A light cage round a robot is braced by diagonals, and this is the long one on the left side. It runs at 32 degrees to the floor between two ready-made sockets, both 16.2 mm in bore and in line.

From the bottom of the lower socket to the bottom of the upper one is 504.9 mm. The lower socket is 72 mm deep and the upper one 43 mm.

The hardest case is the robot, 25 kg, running into a wall at its full 1.6 m/s and stopping within 10 mm. That is 3,200 N, half of it on each side of the cage. If this brace takes its whole side's share, it sees about 1,890 N along its length, in push or pull. Indoor use, two a year.

A diagonal carries its load end to end, so a thin round tube suits it. Stock 6063 tube of 15.875 mm leaves 0.3 mm in the sockets for epoxy. The wall is 0.9 mm.

In compression, 1,890 N over 42 mm² is 45 MPa. Buckling matters more in a long tube. Between the sockets 390 mm is free, and with pinned ends it would buckle at π² × 69,000 × 1,190 / 390² = 5.3 kN, 2.8 times the load. A heavier wall would only add mass.

The shallower socket gives the glue 2,140 mm², so the bond sees 0.88 MPa.

I saw the tube square to 504 mm. The 0.9 mm left over means it can't hold the two sockets apart when the cage is closed up. There are no holes to drill, and the tube is painted between the sockets only. The lowest 72 mm and the top 43 mm stay bare and are roughened, so that the epoxy grips metal and not paint.

The part in OpenSCAD (millimetres):

```openscad
// Arch brace, drawn upright; z = 0 is its lower end.

$fn = 96;

eps = 0.01;

WHEEL_D = 127;
AXLE_Z = WHEEL_D / 2;
BLOCK_H = 18;
DECK_Z = AXLE_Z - BLOCK_H;  // deck and rail tops are flush
FLY_X = 310;
STAND_H = 128;
STAND_TOP = DECK_Z + STAND_H;
LOWER_Z = STAND_TOP + BLOCK_H;
PIPE = 15.875;
PIPE_WALL = 0.9;
CAGE_X = 428;
BELT_Z = 505;
MID_X = 185;
LONG_Z = 120;
ARCH_SOCKET = [48, 120];
LONG_WAY = [CAGE_X + MID_X, 0, BELT_Z - LONG_Z];  // run and rise of the whole diagonal, from the post to the node at its top
ARCH_AT = norm([CAGE_X - FLY_X, LOWER_Z - LONG_Z]);
LONG_SEATS = [18, 33];

ARCH_L = floor(norm(LONG_WAY) - ARCH_AT - ARCH_SOCKET[0] - LONG_SEATS[1]);

module round_tube(length, d = PIPE, wall = PIPE_WALL) {
    difference() {
        cylinder(d = d, h = length);
        translate([0, 0, -eps])
            cylinder(r = d / 2 - wall, h = length + 2 * eps);
    }
}

module arch_brace() {
    round_tube(ARCH_L);
}

arch_brace();
```
